Each lead of a laboratory tank ends in a female contact inside a plastic grip, which is moulded round it.
- It receives a 4 mm plug: a 3.9 mm pin with a cage spring that bows out to 4.3 mm. The pin enters 18.5 mm, measured from the contact's mouth.
- The spring drags with 5 N each time the plug is drawn, and the contact must not creep out of the grip.
- At the other end it takes a soldered lead with a 1 mm² stranded core and a jacket 2.9 mm thick.
- The grip is 9.2 mm thick at its thinnest and should keep at least 1 mm of plastic all round. It has 50 mm of length to give.
- Current: 0.4 A at 100 V DC.
- Damp, salty air rises from the buffer, and contact must stay good for years.
- Make 4,000 a year.

Round, small and bored from both ends, this is bar-lathe work. Brass C360 cuts cleanly, conducts and solders well. Gold plating keeps the contact bright in salty air.

The bore is 4 mm, so it squeezes the 4.3 mm spring, and it is 20 mm deep, 1.5 mm more than the pin needs. A 0.3 mm chamfer at the mouth leads the pin in. With a 5.8 mm outside the wall is 0.9 mm, and 1.7 mm of plastic remains at the grip's thinnest place.

A groove 1.5 mm wide and 0.5 mm deep keys the body into the plastic. It lies beyond the bore's end, where the metal is solid. Its shoulder has 8.3 mm², so 5 N presses with only 0.6 MPa.

The solder barrel is 2.9 mm thick, flush with the jacket, with a 1.6 mm hole 5 mm deep for the core.

The part in CadQuery (millimetres):

```python
"""Socket."""

from math import radians, tan
import cadquery as cq

LEAD_D = 2.9
SOCKET_D, SOCKET_L, SOCKET_BORE, SOCKET_DEPTH = 5.8, 24, 4, 20  # 4 mm socket, its mouth at z = 0
KEYING_Z = 21.5
KEYING_W = 1.5
KEYING_D = 4.8
MOUTH = 0.3
BARREL_D, BARREL_L, BARREL_BORE, BARREL_DEPTH = LEAD_D, 7, 1.6, 5


def drilled(diameter, depth):
    """Half section of a blind hole with its drill point, from the mouth inward."""
    return [(0, 0), (diameter / 2, 0), (diameter / 2, depth), (0, depth + diameter / 2 / tan(radians(59)))]


keying = (
    cq.Workplane("XY", origin=(0, 0, KEYING_Z))
    .circle(SOCKET_D / 2 + 1)
    .circle(KEYING_D / 2)
    .extrude(KEYING_W)
)
socket_bore = (
    cq.Workplane("XZ")
    .polyline(drilled(SOCKET_BORE, SOCKET_DEPTH))
    .close()
    .revolve(360, (0, 0, 0), (0, 1, 0))
)
barrel_bore = (
    cq.Workplane("XZ")
    .polyline([(r, SOCKET_L + BARREL_L - z) for r, z in drilled(BARREL_BORE, BARREL_DEPTH)])
    .close()
    .revolve(360, (0, 0, 0), (0, 1, 0))
)

socket = (
    cq.Workplane("XY")
    .circle(SOCKET_D / 2)
    .extrude(SOCKET_L)
    .faces(">Z")
    .workplane()
    .circle(BARREL_D / 2)
    .extrude(BARREL_L)
    .cut(keying)
    .cut(socket_bore)
    .cut(barrel_bore)
    .faces("<Z")
    .edges(cq.selectors.RadiusNthSelector(0))
    .chamfer(MOUTH)
)

result = socket
```
